A drone's two skids need a cross member that also holds up the equipment deck. Heights are from the floor, and widths from the centre line.

The skids lean inward by 13 degrees. Each offers a flat seat centred 265 mm out and 136 mm up, square to the lean, with an M5 bolt coming through it along the seat's axis. The deck's flat underside lies at 132 mm and should rest on the member. Two M5 bolts come down through the deck at 95 mm either side and are tightened from below.

Deck, pump and box weigh about 2.1 kg, centred some 155 mm behind the member, and the deck's only other support is 179 mm ahead of it. So they put up to 4 kg on those two bolts. Allow five times that in a landing. Everything here gets wet. 150 a year.

I use a 16 x 1.5 mm tube in 6061-T6, bent once near each end on a 66 mm radius. The ends rise at 13 degrees and meet the skids' seats squarely. The middle run's axis is 124 mm up, so the top of the tube meets the deck at 132 mm. Each end keeps about 44 mm straight, enough for a bonded M5 insert.

A bolt drawn tight across a thin tube would flatten it. So each deck bolt's lower hole is 8.2 mm wide and the upper one 5.3 mm. A sleeve enters from below, bears on the upper wall and takes the clamping.

Each bolt carries 20 N at 170 mm from the end, or 3.4 N m. The holes cut the modulus there to roughly 100 mm3, so the stress is about 34 MPa at rest and 170 MPa in a landing, about 60% of yield. The tube is drilled in a jig and anodised.

CAD program (CadQuery, mm):

```python
"""Deck bearer."""

import math
import cadquery as cq

SIDES = (-1, 1)  # port, starboard
SKID_Y = 310
SKID_LEAN = 13
SKID_D = 28
SHOE_D = 48
HUMP = (138, 119)
SADDLE_T = 5
CRUSH_HOLE = 8.2
BRACE_D = 16
BRACE_WALL = 1.5
BRACE_END = 52
BRACE_R = 66
RAIL_Y = 95
SCREW_HOLE = 5.3

LEAN = math.radians(SKID_LEAN)


def brace_point(side, depth):
    """(y, z) on a cross tube's bent end, at a depth inward from the middle of the leg."""
    y = SKID_Y - HUMP[1] * math.sin(LEAN) - depth * math.cos(LEAN)
    z = SHOE_D / 2 + HUMP[1] * math.cos(LEAN) - depth * math.sin(LEAN)
    return side * y, z


# A cross tube's ends are bent square to the leaning skids.
reach = SKID_D / 2 + SADDLE_T
setback = BRACE_R * math.tan(LEAN / 2)
corner_y, BEARER_Z = brace_point(1, reach + BRACE_END)
start = brace_point(-1, reach)

path = (
    cq.Workplane("YZ")
    .moveTo(*start)
    .lineTo(*brace_point(-1, reach + BRACE_END - setback))
    .tangentArcPoint((-corner_y + setback, BEARER_Z), relative=False)
    .lineTo(corner_y - setback, BEARER_Z)
    .tangentArcPoint(brace_point(1, reach + BRACE_END - setback), relative=False)
    .lineTo(*brace_point(1, reach))
)

end_plane = cq.Plane(
    origin=(0, *start),
    xDir=(1, 0, 0),
    normal=(0, math.cos(LEAN), -math.sin(LEAN)),
)
tube = (
    cq.Workplane(end_plane)
    .circle(BRACE_D / 2)
    .circle(BRACE_D / 2 - BRACE_WALL)
    .sweep(path)
)

# Both holes of a cross tube: the sleeve enters from below and bears on the upper wall.
holes = cq.Workplane("XY", origin=(0, 0, BEARER_Z)).pushPoints([(0, side * RAIL_Y) for side in SIDES])
upper = holes.circle(SCREW_HOLE / 2).extrude(BRACE_D)
lower = holes.circle(CRUSH_HOLE / 2).extrude(-BRACE_D)

result = tube.cut(upper).cut(lower)
```
